Dry air at 0.4 bar over the room fills a stainless switchgear tank for 30 years, and this part leads it from a 12 mm opening in the tank's front wall to a pressure gauge and a fill valve. Measured forward from the wall along the opening's axis, the gauge's shoulder must sit at 220 mm, so that its dial stands behind a hole in the front cover; the gauge has a G1/4 stud 11 mm long, and the valve, with a G1/8 stud 8 mm long and a 17 mm hexagon, points upward at 175 mm. A rail, 60 mm deep and welded to the wall after this part, and a drive plate have their upper edges 20 mm below the axis, both fittings are tightened with spanners after the part is fixed to the tank, and 450 are needed a year.

A square bar does the work of a pipe and a tee. The valve gets a flat seat on its top, wider than the 17 mm hexagon. A spanner on the flats also holds against the gauge's tightening torque, which would otherwise go into the weld at the tank. The valve's torque turns the bar sideways; against that the spanner is laid level over the bar's front end, before the gauge is fitted.

The bar is 304 stainless, like the tank to which it is welded gas-tight. It is sawn a little long and its front end is faced to 220 mm, which puts the gauge at its place and gives its shoulder a smooth, square seat. At 25 mm square it covers the 12 mm opening with 6.5 mm to spare on each side and clears the rail by 20 - 12.5 = 7.5 mm.

A 6 mm bore runs through; at 220 / 6 = 37 diameters it needs a gun drill. The G1/4 thread is 14 mm deep for the 11 mm stud and leaves 5.9 mm of wall. The G1/8 thread is 9 mm deep, and its core hole breaks into the bore. Both threads are parallel and don't seal by themselves: each stud goes in with anaerobic thread sealant, and with its activator, as the sealant cures poorly on stainless steel alone.

CAD program (CadQuery, mm):

```python
"""Gauge pipe. Leads from the tank to the gauge at its end and to the fill valve on its top.

The tank's wall lies in z = 0; +z points forward and +y up. TANK_Y, GAUGE_Y and VALVE_Y are measured backward from the front cover's face.
"""

import cadquery as cq

G_QUARTER, G_EIGHTH = (13.16, 1.337), (9.73, 0.907)  # ISO 228: diameter, pitch
TANK_Y = (260, 910)
GAUGE_Y, VALVE_Y, PIPE_W, PIPE_BORE, GAUGE_THREAD, VALVE_THREAD = 40, 85, 25, 6, 14, 9


def tap_drill(d, depth, pitch):
    """The core hole under a thread of that depth: its diameter, its full depth and the depth of its point."""
    core = round(d - pitch + 0.01, 1)
    return core, depth + 2 * pitch, round(depth + 2 * pitch + 0.3 * core, 2)


def blind_thread(d, depth, mouth, way, pitch):
    """The cutter for a threaded blind hole, from its mouth along way."""
    core, full, tip = tap_drill(d, depth, pitch)
    across = cq.Vector(1, 0, 0)
    return (
        cq.Workplane(cq.Plane(mouth, across, across.cross(cq.Vector(*way))))
        .polyline([(0, 0), (d / 2, 0), (d / 2, depth), (core / 2, depth), (core / 2, full), (0, tip)])
        .close()
        .revolve(360, (0, 0), (0, 1))
    )


length = TANK_Y[0] - GAUGE_Y
pipe = (
    cq.Workplane("XY")
    .box(PIPE_W, PIPE_W, length, centered=(True, True, False))
    .faces(">Z")
    .workplane()
    .hole(PIPE_BORE)
    .cut(blind_thread(G_QUARTER[0], GAUGE_THREAD, (0, 0, length), (0, 0, -1), G_QUARTER[1]))
    .cut(blind_thread(G_EIGHTH[0], VALVE_THREAD, (0, PIPE_W / 2, TANK_Y[0] - VALVE_Y), (0, -1, 0), G_EIGHTH[1]))
)

result = pipe
```
